The winding shaft of a toy's spring motor, 20,000 a year. Datum: midway between two 0.5 mm brass plates whose inner faces are at x = ±11; in mm.

- Plate holes: 3.3 at the right (-x), 4.1 at the left.
- Key: a 3.2 square socket, pushed on from the left as far as x = 13. It needs 10 of engagement, and the shaft must end before x = 24.
- Mainspring: a ribbon 14 wide and 0.2 thick, put on from the left, between x = -3.3 and 10.8. Its first coil is 7 inside and ends in a hook turned in 1.55 deep. A loose washer with a 7.2 bore lies to the right of it.
- Main wheel: bore 5.6, 0.8 thick, right face at x = -5.7, free to turn.
- Ratchet: 0.3 thick with a 4.1 square hole, against that face; it turns with the shaft and must not slide off.
- Torque: 100 N mm wound, 340 at worst.

Seven steps, two of them square, would waste much bar on a lathe. At 20,000 a year the arbor is cold-headed from C10C, and only the spring's groove is milled.

The largest step, an 8.5 mm collar, sits between spring and wheel. From there the diameters fall both ways, so the wheel and ratchet slide on from the right and the washer and spring from the left. The collar keeps wheel and spring apart.

The key's square is 3 mm and ends at x = 23. At 340 N mm it sees 340/(0.208 x 3³) = 60 MPa. The ratchet's square is 4 mm; its corners are rounded to 5.3 mm, so they pass through the wheel's bore. Two lugs staked up behind the ratchet hold it against the wheel.

The core is 7 mm, with a groove 1 mm wide and 1.6 mm deep for the hook. The groove is open to the left so that the spring slides in, and chamfered at its lip to clear the hook's bend.

The model, in OpenSCAD:

```openscad
// Arbor, built along z, which stands for the brief's x; the origin is the same.

$fn = 96;

KEY_SQUARE = 3;
KEY_SHANK_START = 13;
PLATE_GAP = 22;
MAIN_WHEEL_T = 0.8;
WHEEL_PLAY = 0.1;
END_PLAY = 0.25;
LEAD_IN = 0.3;
PIVOT_L = 1.5;
MAIN_WHEEL_X = -5.7;
JOURNAL_D = 4;
CORE_D = 7;
ARBOR_PIVOT_D = 3.2;
SQUARE_CORNERS = 3.8;
ARBOR_END = 23;
WHEEL_SEAT_D = 5.5;
CLICK_SQUARE = 4;
CLICK_CORNERS = 5.3;
COLLAR_D = 8.5;
COLLAR_L = 1.1;
GROOVE_W = 1;
GROOVE_DEPTH = 1.6;
GROOVE_LIP = 0.5;
LUG_W = 2;
LUG_H = 0.6;
LUG_L = 0.4;
RIBBON_BEND_R = 0.8;
CLICK_T = 0.3;
PLATE_X = PLATE_GAP / 2;
SHOULDER_X = PLATE_X - END_PLAY;  // where the motor's shafts step down to their pivots

CLICK_X = MAIN_WHEEL_X - CLICK_T;
COLLAR_X = MAIN_WHEEL_X + MAIN_WHEEL_T + WHEEL_PLAY;
CORE_X = COLLAR_X + COLLAR_L;
EPS = 0.01;

// The half section of a shaft from its steps [diameter, from, to], with a lead-in at each end.
function turned(steps) =
    let (
        first = steps[0],
        last = steps[len(steps) - 1],
        points = [for (s = steps, z = [s[1], s[2]]) [s[0] / 2, z]]
    )
    concat(
        [[0, first[1]], [first[0] / 2 - LEAD_IN, first[1]], [first[0] / 2, first[1] + LEAD_IN]],
        [for (i = [1 : len(points) - 2]) points[i]],
        [[last[0] / 2, last[2] - LEAD_IN], [last[0] / 2 - LEAD_IN, last[2]], [0, last[2]]]
    );

// A round, stepped shaft.
module shaft(steps) {
    rotate_extrude() polygon(turned(steps));
}

// Cuts a shaft down to a square, from z = 0 up.
module square_cutter(size, length) {
    linear_extrude(length + EPS) difference() {
        circle(CORE_D);
        square(size, center = true);
    }
}

// A slot along the core, open towards +y, its sides spreading by flare on the way out.
module groove(depth, flare = 0) {
    hull() for (z = [GROOVE_END, KEY_SHANK_START])
        translate([GROOVE_OFFSET, CORE_D / 2 - depth, z])
            rotate([-90, 0, 0])
                cylinder(h = CORE_D / 2, r1 = GROOVE_W / 2, r2 = GROOVE_W / 2 + flare);
}

ARBOR_STEPS = [
    [ARBOR_PIVOT_D, -SHOULDER_X - PIVOT_L, -SHOULDER_X],
    [CLICK_CORNERS, -SHOULDER_X, MAIN_WHEEL_X],
    [WHEEL_SEAT_D, MAIN_WHEEL_X, COLLAR_X],
    [COLLAR_D, COLLAR_X, CORE_X],
    [CORE_D, CORE_X, SHOULDER_X],
    [JOURNAL_D, SHOULDER_X, KEY_SHANK_START],
    [SQUARE_CORNERS, KEY_SHANK_START, ARBOR_END]
];
GROOVE_OFFSET = RIBBON_BEND_R + GROOVE_W / 2;
GROOVE_END = CORE_X + LEAD_IN;  // the middle of its round end
staked = true;

difference() {
    shaft(ARBOR_STEPS);

    // the square for the ratchet
    translate([0, 0, MAIN_WHEEL_X]) mirror([0, 0, 1])
        square_cutter(CLICK_SQUARE, MAIN_WHEEL_X + SHOULDER_X);

    // the square for the key
    translate([0, 0, KEY_SHANK_START])
        square_cutter(KEY_SQUARE, ARBOR_END - KEY_SHANK_START);

    // the groove for the ribbon's hook, and the chamfer that clears the hook's bend
    groove(GROOVE_DEPTH);
    groove(GROOVE_LIP, flare = CORE_D / 2);
}

if (staked)  // lugs that keep the ratchet against the main wheel
    translate([0, 0, CLICK_X - LUG_L / 2])
        cube([CLICK_SQUARE + 2 * LUG_H, LUG_W, LUG_L], center = true);
```
